The pointer of a press gauge sits on this toothed shaft, which a sector drives at 12:1 against a hairspring of at most 0.06 N mm. With z = 0 at the back plate's inner face, it turns in a 1.2 mm hole in the back plate and a 1.6 mm hole in the front plate (both 1.2 mm thick, inner faces at z = 0 and 8); it meshes at a centre distance of 23.4 mm with a sector of module 0.3, cut as 144 teeth with a profile shift of -0.35, lying at z = 3.2 to 4.2; it carries a hairspring collet with a 3.0 mm bore at z = 5.1 to 7.1, and a pointer hub with a parallel 1.5 mm bore from z = 11.4 to 15.2. The hub must hold by friction and come off again for setting; 20,000 a year, running in glycol.

Free-cutting brass C360 suits a piece with five diameters and no staking. Journals, seat, taper and gear blank are turned in one chucking, so they run true, and the teeth are hobbed afterwards.

The ratio fixes 12 teeth. At 20° so few would be undercut, so they are shifted by +0.35, which matches the sector and keeps the centre distance. The shaft behind the teeth is 2.9 mm, under the 3.06 mm root, so the hob runs out freely. The face is 2.5 mm wide and overlaps the sector by 0.75 mm on each side, more than the end play.

A 3.05 mm knurled seat presses into the collet. Ahead of the front journal the shaft tapers at 1:50 to 1.44 mm. It measures 1.52 mm at the hub's mouth, 0.02 mm tight, so the hub wedges there and a puller frees it.

The model, in build123d:

```python
"""Pinion."""

from math import acos, atan2, cos, degrees, pi, radians, sin, tan
from build123d import *

def polar(radius, angle):
    return Vector(radius * cos(radians(angle)), radius * sin(radians(angle)))


def heading(vector):
    return degrees(atan2(vector.Y, vector.X))


POINTER_T, POINTER_Z = 0.5, 30.3
HUB_HEAD_H = 0.6
HUB_BORE = 1.5
TAPER, TAPER_TIGHT = 1 / 50, 0.02  # the shaft wedges in the hub's mouth, and a puller lifts the hub to set zero again
HUB_L = 2.7
HUB_TOP = POINTER_T + HUB_HEAD_H
TUBE_Z = 5.5
COIL_PITCH = 4.8
COIL_ANGLE = 1260
TIP_Z = TUBE_Z + COIL_PITCH * COIL_ANGLE / 360
WIRE_D = 2.5
LUG_T = 0.4 * WIRE_D
PLATE_Z = 15
PLATE_T = 1.2
PLATE_GAP = 8
MODULE = 0.3
PINION_TEETH = 12
SHIFT = 0.35
BACKLASH = 0.03
PIVOT_D, JOURNAL_D = 1.2, 1.6  # sized holes; thin pivots keep rising and falling readings within 1% of the scale
COLLET_BORE = 3
PLAY, END_PLAY, SHAFT_CHAMFER, LEAD_IN = 0.04, 0.2, 0.15, 0.5
TIGHT = 0.05  # of the knurled seat over the collet's bore
SECTOR_T = 1
PINION_FACE = 2.5
SHAFT_D = 2.9
LINK_T = 1
RIVET_END_PLAY = 0.4
COLLET_H = 2
COLLET_Z = 21.3
INNER_Z = PLATE_Z + PLATE_T
LUG_Z = TIP_Z - LUG_T / 2
LINK_Z = LUG_Z - LINK_T - RIVET_END_PLAY / 2
SECTOR_Z = LINK_Z - RIVET_END_PLAY / 2 - SECTOR_T
TEETH_Z = SECTOR_Z - INNER_Z + (SECTOR_T - PINION_FACE) / 2


def outline(corners):
    """A face from corners (x, y) and rounded corners (x, y, radius)."""
    with BuildSketch(mode=Mode.PRIVATE) as sketch:
        with BuildLine():
            Polyline([corner[:2] for corner in corners], close=True)
        make_face()
        for corner in corners:
            if len(corner) == 3:
                fillet(sketch.vertices().sort_by_distance(corner[:2])[0], corner[2])
    return sketch.sketch


def turned(corners):
    """A body of revolution about z from a half section (r, z)."""
    with BuildPart(mode=Mode.PRIVATE) as body:
        with BuildSketch(Plane.XZ):
            add(outline(corners))
        revolve(axis=Axis.Z)
    return body.part


def tip_radius(teeth, shift):
    return MODULE * (teeth / 2 + 1 + shift)


def root_radius(teeth, shift):
    return MODULE * (teeth / 2 - 1.25 + shift)


def tooth(teeth, shift):
    """One 20 degree involute tooth on the x axis."""
    pitch_r, root_r, tip_r = MODULE * teeth / 2, root_radius(teeth, shift), tip_radius(teeth, shift)
    base_r = pitch_r * cos(radians(20))
    thickness = MODULE * (pi / 2 + 2 * shift * tan(radians(20))) - BACKLASH

    def involute(radius):
        angle = acos(min(1, base_r / radius))
        return tan(angle) - angle

    foot_r = max(base_r, root_r)
    flank = [polar(r, degrees(thickness / 2 / pitch_r + involute(pitch_r) - involute(r))) for r in (foot_r, (foot_r + tip_r) / 2, tip_r)]
    root = polar(root_r - MODULE / 2, heading(flank[0]))
    with BuildSketch(mode=Mode.PRIVATE) as sketch:
        with BuildLine():
            Polyline((root.X, 0), root, flank[0])
            ThreePointArc(flank)
            RadiusArc(flank[2], (tip_r, 0), tip_r)
            mirror(about=Plane.XZ)
        make_face()
    return sketch.sketch


def stepped(start, steps, tip=None, edge=SHAFT_CHAMFER):
    """The half section of a shaft from its steps and its taper's tip (diameter, z where it ends); a press seat ends in a lead-in cone."""
    points, z = [], start
    for diameter, end in steps:
        lead_in = LEAD_IN if points and abs(points[-1][0] - diameter / 2) < edge else 0
        points += [(diameter / 2, z + lead_in), (diameter / 2, end)]
        z = end
    if tip:
        z = tip[1]
        points.append((tip[0] / 2, z))
    first_r, last_r = points[0][0], points[-1][0]
    return [(0, start), (first_r - edge, start), (first_r, start + edge), *points[1:-1], (last_r, z - edge), (last_r - edge, z), (0, z)]


def pinion_profile(gear_d):
    """z = 0 is the back plate's inner face."""
    tip_d, top = HUB_BORE + TAPER_TIGHT - (HUB_L + HUB_TOP) * TAPER, POINTER_Z + HUB_TOP - INNER_Z
    return stepped(-PLATE_T - 0.3, [(PIVOT_D - PLAY, END_PLAY), (SHAFT_D, TEETH_Z), (gear_d, TEETH_Z + PINION_FACE),
                                    (COLLET_BORE + TIGHT, COLLET_Z + COLLET_H - INNER_Z), (SHAFT_D, PLATE_GAP - END_PLAY),
                                    (JOURNAL_D - PLAY, top - (JOURNAL_D - PLAY - tip_d) / TAPER)], (tip_d, top))


with BuildPart() as pinion:
    add(turned(pinion_profile(2 * root_radius(PINION_TEETH, SHIFT))))
    with BuildSketch(Plane.XY.offset(TEETH_Z)):
        with PolarLocations(0, PINION_TEETH):
            add(tooth(PINION_TEETH, SHIFT))
    extrude(amount=PINION_FACE)

result = pinion.part
```
